- Leads a robot's cables and one air hose, Ø6 to Ø17, up through an oil-filled hollow drive. They twist half a turn either way inside.
- Depths are measured down from the floor of the cable box on top.
- 0 to 14: Ø70 bore in an iron casting, which holds the tube.
- 20 to 209: a sleeve of Ø72 bore spins round the tube at about 1,000 rpm.
- 209 to 258: Ø70 bore of the reducer's output, which turns with the casting.
- Oil must enter the cable space neither above nor below. Drops on the box's floor must not run down the tube.
- It goes into the casting from below, before the casting is lowered onto the drive. No outside load. 1,500 a year.

Between the spinning sleeve and the cables there is room for only a thin wall. I take Ø69.9 outside, which leaves 1.05 mm to the sleeve, and a 60 mm bore. The seven lines fill about a quarter of it, so they can twist freely.

The top is pressed into the casting at Ø70.09, which holds and seals it. The bottom slides into the reducer's bore and seals with an O-ring in a groove 2.65 mm wide; 3.25 mm of wall remains under it. A Ø74 collar stands 1 mm clear of both the casting and the sleeve's end.

Above the box's floor the tube stands 10 mm proud, so drops stay out. The lower mouth widens to Ø66 so that the moving cables don't rub on an edge.

There is no load to carry, so aluminium tube does, turned in one piece.

The model, in build123d:

```python
"""Cable tube. Heights run upward; the cable box's floor, where the brief's depths start, is at HOOD_Z = 324."""

import math
from build123d import *

O = (0, 0, 0)
ACROSS = {"X": Plane.YZ, "Y": Plane.ZX, "Z": Plane.XY}  # outlines across X are (y, z), across Y (z, x), across Z (x, y)
COARSE = {3: 0.5, 4: 0.7, 5: 0.8, 6: 1, 8: 1.25, 10: 1.5, 12: 1.75, 16: 2}
DRILL_POINT = 118
TIGHT = 0.03  # a third of the tube's interference in the casting
CUT = Mode.SUBTRACT


def oblong(u0, u1, v0, v1, r=0):
    return [(u0, v0, r), (u1, v0, r), (u1, v1, r), (u0, v1, r)]


def steps(start, *lengths):
    """(radius, height) corners from a start height and (diameter, end height) pairs."""
    heights = [start, *(h for _, h in lengths)]
    return [(d / 2, h) for k, (d, _) in enumerate(lengths) for h in heights[k:k + 2]]


def half_section(outside, inside=None, lead_in=0.5):
    """The half section of a turned piece, with a lead-in chamfer on every square outer corner."""
    points = outside + (inside or [(0, outside[0][1]), (0, outside[-1][1])])[::-1]
    out = []
    for a, b, c in zip(points[-1:] + points[:-1], points, points[1:] + points[:1]):
        u, v = Vector(b) - Vector(a), Vector(c) - Vector(b)
        if b[0] and u.normalized().cross(v.normalized()).Z > 0.99 and min(u.length, v.length) > 1.5 * lead_in:
            out += [(round(p.X, 4), round(p.Y, 4)) for p in (Vector(b) - u.normalized() * lead_in, Vector(b) + v.normalized() * lead_in)]
        else:
            out.append(b)
    return out


CEILING_Z = 310
HOOD_Z = 324
TUBE_SEAT_D = 70
STANDPIPE = (64, HOOD_Z + 10)  # the cable tube stands above the box's floor, so that nothing drains down it
CABLE_TUBE = half_section(steps(65, (TUBE_SEAT_D - 0.1, CEILING_Z - 5), (74, CEILING_Z - 1), (TUBE_SEAT_D + 3 * TIGHT, HOOD_Z), STANDPIPE),
                          [(33, 65), (31, 68), *steps(74, (60, STANDPIPE[1]))], 0.7)  # bell-mouthed below
TUBE_GROOVE = (66.5, 88, 2.65)  # diameter, start, width: for an O-ring 66 x 2


def outline(points, plane=Plane.XY):
    """A sketch through (u, v) corners; a third number rounds the corner."""
    runs = []
    for a, b, c in zip(points[-1:] + points[:-1], points, points[1:] + points[:1]):
        corner = Vector(b[:2])
        if len(b) > 2 and b[2]:
            u, v = (Vector(a[:2]) - corner).normalized(), (Vector(c[:2]) - corner).normalized()
            half = math.acos(u.dot(v)) / 2
            back = b[2] / math.tan(half)
            runs.append([corner + u * back, corner + (u + v).normalized() * (b[2] / math.sin(half) - b[2]), corner + v * back])
        else:
            runs.append([corner])
    edges = []
    for run, following in zip(runs, runs[1:] + runs[:1]):
        if len(run) > 1:
            edges.append(Edge.make_three_point_arc(*run))
        edges.append(Edge.make_line(run[-1], following[0]))
    return plane * Face(Wire(edges))


def across(axis, at=O, height=0):
    return Plane(Vector(at), ACROSS[axis].x_dir, ACROSS[axis].z_dir).offset(height)


def turn(profile, axis="Z", at=O, mode=Mode.ADD):
    """Revolves (radius, height) corners about an axis."""
    plane = across(axis, at)
    revolve(outline(profile, Plane(plane.origin, plane.x_dir, -plane.y_dir)), Axis(plane.origin, plane.z_dir), mode=mode)


def pitch_of(holes):
    return holes.pitch or COARSE[holes.d]


def drill_of(holes):
    """Diameter and full depth of the drill that goes before a tap or reamer."""
    if holes.kind == "reamed":
        return holes.d - (0.2 if holes.d <= 13 else 0.5), holes.depth + 1
    if holes.kind == "tapped":
        return round(holes.d - pitch_of(holes) + 0.01, 1), holes.depth + 2 * pitch_of(holes)
    if holes.kind == "through-tapped":
        return round(holes.d - pitch_of(holes) + 0.01, 1), holes.depth
    return holes.d, holes.depth


def drill(*patterns):
    """Cuts hole patterns; threads are drawn at their major diameter."""
    for holes in patterns:
        profile = [(0, -0.5), (holes.d / 2, -0.5), (holes.d / 2, holes.depth), (0, holes.depth)]
        if holes.kind in ("tapped", "reamed"):
            d, depth = drill_of(holes)
            profile[-1:] = [(d / 2, holes.depth), (d / 2, depth), (0, depth + d / 2 / math.tan(math.radians(DRILL_POINT / 2)))]
        if holes.kind == "blind":
            profile[-1] = (0, holes.depth + holes.d / 2 / math.tan(math.radians(DRILL_POINT / 2)))
        tool = Solid.revolve(outline(profile, Plane.XZ), 360, Axis.Z)
        add([Plane(Vector(p), z_dir=holes.way) * tool for p in holes.mouths], mode=CUT)


def key_seat(key, shaft_d, middle, axis="Z", mode=CUT):
    plane = across(axis, height=middle)
    with BuildSketch(Plane(plane.origin + plane.x_dir * (shaft_d / 2 - key.sunk), plane.z_dir, plane.x_dir)) as slot:
        SlotOverall(key.length, key.width)
    extrude(slot.sketch, key.height, mode=mode)


profile = CABLE_TUBE
holes = None
groove = TUBE_GROOVE
keys = ()

with BuildPart() as piece:
    turn(profile)
    if groove:
        turn(oblong(groove[0] / 2, groove[0] / 2 + 3, groove[1], groove[1] + groove[2]), mode=CUT)
    for key in keys:
        key_seat(*key)
    drill(*(holes or {}).values())

result = piece.part
```
